At a robot's elbow a rocker swings freely about the same axis as the joint. It needs a fixed shaft on the arm's outer face. Heights are from that milled face.

- The face has a 20 mm bore, 6 mm deep, and four M6 threads at 48 × 22 mm.
- Two plates with screw heads lie beside the axis and leave a 42 mm wide lane, parallel to the 48 mm side. In the middle of the lane, 41.5 mm from the axis, stands a grease plug with a 14 mm head.
- The rocker runs on two tapered roller bearings, 25 × 47 × 15. With the circlip between them and their seal the stack is 32.05 mm and begins 17.7 mm up.
- An M20 × 1 locknut, 7.7 mm thick, sets their play.
- The rocker's cap leaves room up to 61 mm.
- Peak load: 7.5 kN across the axis, in a plane 14 mm below the face, as the linkage reaches back past it.
- 800 a year; greased, indoors.

The load tips the shaft as well as pushing it. Taken to the middle of the first bearing, the moment is 7.5 kN × 39.5 mm = 296 N m, which gives about 193 MPa in the 25 mm journal. 42CrMo4 takes that with a wide margin, and the thread in the same steel stands repeated setting.

A 20 mm pilot, 5 mm long, centres the shaft in the arm. The flange is 68 mm across and 8 mm thick, so the four M6 screws fit outside the shaft. Two flats, 40 mm apart, let it lie in the 42 mm lane, where its rim clears the plug's head by 0.5 mm.

Above the flange a 31 mm collar ends at 17.7 mm and supports the first bearing's inner ring. The journal carries the stack, and a relief before the thread lets the nut press on the bearing. The shaft ends at 59 mm, under the cap.

Thread, journal and flange are turned in one chucking, so they run true. Flats and screw holes are milled.

The model, in FreeCAD:

```python
"""Stub shaft. Carries the rocker; its flange has flats to lie between the elbow's screws."""

import FreeCAD as App
import Part
from FreeCAD import Vector


def grid(wide, high):
    return [(i * wide / 2, j * high / 2) for i, j in ((1, 1), (-1, 1), (-1, -1), (1, -1))]


CLEAR = {3: 3.4, 4: 4.5, 5: 5.5, 6: 6.6, 8: 9, 10: 11, 12: 13.5, 14: 15.5}  # ISO 273
LEAD = 0.5  # lead-in on seats and shaft ends
PLAY = 0.04  # comes off a pilot or spigot
ROCKER_BORE, ROCKER_WIDE = 25, 15  # 32005 X
CIRCLIP_T = 1.75
SHIELD_T = 0.3
ELBOW_FLOOR_W = 107
STUB_PILOT, STUB_FLANGE, STUB_FLATS, STUB_FLANGE_T, STUB_AT = 20, 68, 40, 8, grid(48, 22)
HUB_GROOVE, LOCKNUT_D = 140, 20
ROCKER_STACK = SHIELD_T + 2 * ROCKER_WIDE + CIRCLIP_T


def stepped(start, outside, edge=LEAD):
    """The (r, z) profile of a turned piece from its steps (diameter, z where it ends), with its outer corners chamfered."""
    corners, before = [], start
    for d, z in outside:
        corners += [complex(d / 2, before), complex(d / 2, z)]
        before = z
    corners += [complex(0, before), complex(0, start)]
    profile = []
    for a, b, c in zip(corners[-1:] + corners, corners, corners[1:] + corners[:1]):
        size = min(edge, 0.4 * abs(b - a), 0.4 * abs(c - b))
        convex = b.real and ((c - b) / (b - a)).imag > 0
        profile += [b + size * (p - b) / abs(p - b) for p in (a, c)] if convex else [b]
    return [(round(p.real, 4), round(p.imag, 4)) for p in profile]


def turned(profile):
    """A body of revolution about Z through corners (r, z)."""
    points = [Vector(0, r, z) for r, z in profile]
    face = Part.Face(Part.makePolygon(points + points[:1]))
    return face.revolve(Vector(0, 0, 0), Vector(0, 0, 1), 360)


JOURNAL_PLAY = 0.01
STUB_SHOULDER = HUB_GROOVE - ROCKER_WIDE - SHIELD_T - ELBOW_FLOOR_W
STUB_END = STUB_SHOULDER + ROCKER_STACK

shaft = turned(stepped(-5, [
    (STUB_PILOT - PLAY / 2, 0),
    (STUB_FLANGE, STUB_FLANGE_T),
    (31, STUB_SHOULDER),
    (ROCKER_BORE - JOURNAL_PLAY, STUB_END - 1),
    (LOCKNUT_D - 1.6, STUB_END + 1),
    (LOCKNUT_D, STUB_END + 9.5),
]))

holes = [Part.makeCylinder(CLEAR[6] / 2, STUB_FLANGE_T + 2, Vector(x, y, -1)) for x, y in STUB_AT]
shaft = shaft.cut(holes)

flats = Part.makeBox(2 * STUB_FLANGE, STUB_FLATS, 4 * STUB_END,
                     Vector(-STUB_FLANGE, -STUB_FLATS / 2, -2 * STUB_END))
shaft = shaft.common(flats).removeSplitter()

result = shaft
Part.show(result)
```
